- This is the fixed part of an open, air-cooled drone motor whose outer bell turns. It holds the stator and the bearings on the arm.
- Datum: the arm's flat seat on the motor's axis; z up.
- Arm: four M6 screws come up through a 4 mm deck at x ±24, y ±33.
- Bearings: two of 15 x 32 x 9, at z 11 to 20 and 31 to 40.
- Shaft end: a 20 mm washer and an M8 screw head 13 mm across lie below the lower bearing, down to z 1.
- Stator: bore 96 mm, from z 13 to 37. Its coils reach down to z 7.5, from radius 51 to 62.
- Turning bell: skirt of inner radius 68.5 down to z 8; underside at z 41 near the axis.
- Load: 465 N upward, passed on by the lower bearing, and 40 N m of torque.
- Pesticide mist, warm windings. 4,000 a year.

Thrust arrives at the axis and torque at the stator's bore, and both leave through four screws. I connect the three places with a 4 mm floor, four ribs 5 mm thick and two concentric rings, forged in 6061-T6. All of them rise from the floor, so the dies open straight and draft costs nothing. But they make a trough 33 mm deep, split in four by the ribs, and without an outlet pesticide would stand in it. So each of the four pockets has a 4 mm drain milled through the outer ring at its foot, 25° from the x axis, clear of ribs and bosses. Centred at z 5.5, it cuts 0.5 mm into the floor and on out to the rim, so that a forging's scatter leaves no sill, and its mouth reaches no higher than the coils' underside.

The inner tube is about 40 mm across. Between the bearings a lip of 28 mm bore remains. The lower bearing is pressed in from below, so the rotor's pull drives its outer ring against the lip and not out of its seat. The seats are turned 0.02 mm under the bearing, in two set-ups.

The stator is bonded on the outer ring and stands on a shoulder at z 13. Four bosses give the M6 threads 13 mm. At 40.8 mm from the axis, 40 N m puts 245 N across each screw. The floor ends at radius 55, 3.5 mm under the coils. Beside them it would be too tight: left as forged below the shoulder, the outer ring would reach radius 50.6 against the coils' 51, and a forging's scatter can close that 0.4 mm. So this foot is turned to radius 49.5 from z 6 up to the shoulder, which leaves 1.5 mm to the coils and a shoulder 1.5 mm wide.

The model, in FreeCAD:

```python
"""Motor base."""

import math

import FreeCAD as App
import Part
from FreeCAD import Vector

FORGE_DRAFT = 3
STOCK = 1
MOTOR_BOLTS = (24, 33)
STATOR_SEAT_R = 48
STACK_Z = (13, 37)
MOTOR_BEARING = (15, 32, 9)
BEARING_Z = (11, 31)
BASE_R, BASE_FLOOR, BASE_TUBE_R, BASE_TOP, BASE_LIP_R, BASE_BOSS = 55, 4, 20, 40, 14, (6.5, 13)
BASE_FOOT = (49.5, 6)  # radius of the outer ring's foot, turned clear of the coils from that z up
BASE_DRAIN = (4, 5.5, 25)  # diameter, z, angle from the x axis; it dips into the floor


def tan(degrees):
    return math.tan(math.radians(degrees))


def four(x, y):
    return [(x, y), (-x, y), (-x, -y), (x, -y)]


def outline(corners):
    """A face in the XZ plane through corners (u, v) or (u, v, radius)."""
    points = [Vector(c[0], 0, c[1]) for c in corners]
    path = []
    for k, corner in enumerate(corners):
        here = points[k]
        if len(corner) < 3:
            path.append([here])
            continue
        r = corner[2]
        a = (points[k - 1] - here).normalize()
        b = (points[(k + 1) % len(points)] - here).normalize()
        half = a.getAngle(b) / 2
        middle = here + (a + b).normalize() * (r / math.sin(half) - r)
        path.append([here + a * (r / math.tan(half)), middle, here + b * (r / math.tan(half))])
    edges = []
    for p, q in zip(path, path[1:] + path[:1]):
        if len(p) == 3:
            edges.append(Part.Arc(*p).toShape())
        edges.append(Part.LineSegment(p[-1], q[0]).toShape())
    return Part.Face(Part.Wire(edges))


def turned(profile):
    """Revolves a profile of (radius, place along the axis)."""
    solid = outline(profile).revolve(Vector(0, 0, 0), Vector(0, 0, 1), 360)
    return Part.makeSolid(solid.Shells[0])


BASE_OUTSIDE = [BASE_FOOT, (BASE_FOOT[0], STACK_Z[0]), (STATOR_SEAT_R - 0.02, STACK_Z[0]), (STATOR_SEAT_R - 0.02, STACK_Z[1] - 0.6), (STATOR_SEAT_R - 0.6, STACK_Z[1])]
BEARING_R = MOTOR_BEARING[1] / 2 - 0.01  # N7


def base_forging():
    """A floor with the stator's ring, the bearing tube, four ribs and four bosses."""
    top, lower, upper, ring = BASE_TOP + STOCK, BEARING_Z[0] + MOTOR_BEARING[2] - STOCK, BEARING_Z[1] + STOCK, STACK_Z[1] + STOCK
    body = turned([(BEARING_R - STOCK, -STOCK), (BASE_R + STOCK + 0.3, -STOCK), (BASE_R + STOCK, BASE_FLOOR), (STATOR_SEAT_R + 2.8, BASE_FLOOR, 2), (STATOR_SEAT_R + STOCK, ring),
                   (STATOR_SEAT_R - 2.2, ring), (STATOR_SEAT_R - 4, BASE_FLOOR, 2), (BASE_TUBE_R + 1.4, BASE_FLOOR, 2), (BASE_TUBE_R - 0.5, top), (BEARING_R - STOCK, top),
                   (BASE_LIP_R - STOCK, upper), (BASE_LIP_R - STOCK - 0.6, (lower + upper) / 2), (BASE_LIP_R - STOCK, lower)])
    height = BASE_BOSS[1] - BASE_FLOOR
    bosses = [Part.makeCone(BASE_BOSS[0], BASE_BOSS[0] - height * tan(5), height, Vector(x, y, BASE_FLOOR)) for x, y in four(*MOTOR_BOLTS)]
    # the wedge narrows along y, which is then turned up to z
    u0, u1, draft = BASE_TUBE_R - 1.5, STATOR_SEAT_R - 1, 16 * tan(FORGE_DRAFT)
    rib = Part.makeWedge(u0, BASE_FLOOR, -2.5, -2.5 + draft, u0 + draft,
                         u1, BASE_FLOOR + 16, 2.5, 2.5 - draft, u1 - draft)
    rib = rib.rotated(Vector(0, 0, 0), Vector(1, 0, 0), 90)
    ribs = [rib.rotated(Vector(0, 0, 0), Vector(0, 0, 1), 90 * k) for k in range(4)]
    return body.multiFuse(bosses + ribs).removeSplitter()


lower, upper = BEARING_Z[0] + MOTOR_BEARING[2], BEARING_Z[1]
base = base_forging().common(
    turned([(BEARING_R + 0.5, 0), (BASE_R, 0), (BASE_R, BASE_FOOT[1]), *BASE_OUTSIDE, (30, STACK_Z[1]), (30, BASE_TOP), (BEARING_R + 0.5, BASE_TOP), (BEARING_R, BASE_TOP - 0.5), (BEARING_R, upper),
            (BASE_LIP_R, upper), (BASE_LIP_R, lower), (BEARING_R, lower), (BEARING_R, 0.5)]))
holes = [Part.makeCylinder(3, BASE_BOSS[1], Vector(x, y, 0)) for x, y in four(*MOTOR_BOLTS)]
for x, y in four(1, tan(BASE_DRAIN[2])):  # a drain for each pocket, from outside the rim into the trough
    way = Vector(x, y, 0).normalize()
    holes.append(Part.makeCylinder(BASE_DRAIN[0] / 2, 16, way * (BASE_R + 1) + Vector(0, 0, BASE_DRAIN[1]), way * -1))

result = base.cut(holes).removeSplitter()
Part.show(result)
```
